- Carries the rotor of a brushless motor and drives a gearbox shaft that it plugs into. Datum: the motor's mounting face, z = 0, + rearward.
- Gearbox shaft: 14 mm bore from z = −3 to −33, open beyond that to −37.5. Keyway 5.05 mm wide, reaching 9.3 mm from the axis, for a 5 × 5 × 25 key. It runs in bearings of its own.
- Front bearing 17 × 40 × 12 from z = 1 to 13; it takes a forward push of about 40 N from the rotor.
- Rotor core: steel sleeve, 20 mm bore, z = 15.5 to 56.5. It must not slip.
- Rear bearing 12 × 32 × 10 from z = 58.5 to 68.5.
- 1.9 N m at most, 3,000 rpm.
- Number needed: 10,000 a year.

The torque is small. Even the 11 mm round that is left inside the keyseat sees only 1.9 N m / 261 mm³ = 7 MPa, so plain C45 is enough. What matters is that stub and journals run true. The shaft is turned from bar, and the stub and both journals are ground in one holding.

A 22 mm collar between front bearing and rotor core stops both. From it the diameters step down each way, so every part slides on from its own end: 17.01 mm in front, then 20.02, 16 and 12.01 mm to the rear. The core is pressed on with 0.02 mm of interference, over a straight knurl that is rolled on and not drawn.

The stub is 35 mm long and 13.96 mm thick. Its 0.04 mm of play keeps the two shafts, each in its own bearings, from forcing one another. The keyseat is 3 mm deep and closed at both ends, so the key cannot wander.

The part in CadQuery (millimetres):

```python
"""Motor shaft. The core's seat has a straight knurl, which is rolled on and not drawn"""

import cadquery as cq

LEAD_IN = 0.5
BEARINGS = {"6203": (17, 40, 12), "6201": (12, 32, 10)}
END_BEARING, TAIL_BEARING = BEARINGS.values()
JOURNAL_OVER = 0.01  # k5 and k6
FRONT_BEARING_Z = 1
TAIL_BEARING_Z = 58.5
ROTOR_START = 15.5
ROTOR_L = 41
CORE_BORE_D, CORE_PRESS, SHAFT_COLLAR_D, SHAFT_TAIL_D = 20, 0.02, 22, 16
STUB_D, STUB_L, STUB_PLAY = 14, 35, 0.04
MOTOR_KEY, MOTOR_KEY_Z, MOTOR_KEYSEAT_DEPTH = (5, 5, 25), -19.5, 3  # DIN 6885 A


def motor_shaft_section(stock=0.0):
    """From the stub's end to the tail; stock is what is left on the stub and the journals for grinding."""
    stub, front = (STUB_D - STUB_PLAY) / 2 + stock, (END_BEARING[0] + JOURNAL_OVER) / 2 + stock
    seat, tail = (CORE_BORE_D + CORE_PRESS) / 2, (TAIL_BEARING[0] + JOURNAL_OVER) / 2 + stock
    collar, core_end, end = FRONT_BEARING_Z + END_BEARING[2], ROTOR_START + ROTOR_L, TAIL_BEARING_Z + TAIL_BEARING[2]
    return [(stub - LEAD_IN, -STUB_L), (stub, LEAD_IN - STUB_L), (stub, 0), (front - LEAD_IN, 0), (front, LEAD_IN), (front, collar), (SHAFT_COLLAR_D / 2, collar),
            (SHAFT_COLLAR_D / 2, ROTOR_START), (seat, ROTOR_START), (seat, core_end - LEAD_IN), (seat - LEAD_IN, core_end), (SHAFT_TAIL_D / 2, core_end),
            (SHAFT_TAIL_D / 2, TAIL_BEARING_Z), (tail, TAIL_BEARING_Z), (tail, end - LEAD_IN), (tail - LEAD_IN, end)]


MOTOR_KEY_AT = cq.Plane((STUB_D / 2 - MOTOR_KEYSEAT_DEPTH, 0, MOTOR_KEY_Z), (0, 0, 1), (1, 0, 0))


def make_key(width, height, length):
    """Parallel key, DIN 6885 A."""
    return cq.Workplane(MOTOR_KEY_AT).slot2D(length, width).extrude(height)


section = motor_shaft_section()
shaft = (
    cq.Workplane("XZ")
    .polyline([(0, section[0][1]), *section, (0, section[-1][1])])
    .close()
    .revolve(360, (0, 0, 0), (0, 1, 0))
    .cut(make_key(*MOTOR_KEY))
)

result = shaft
```
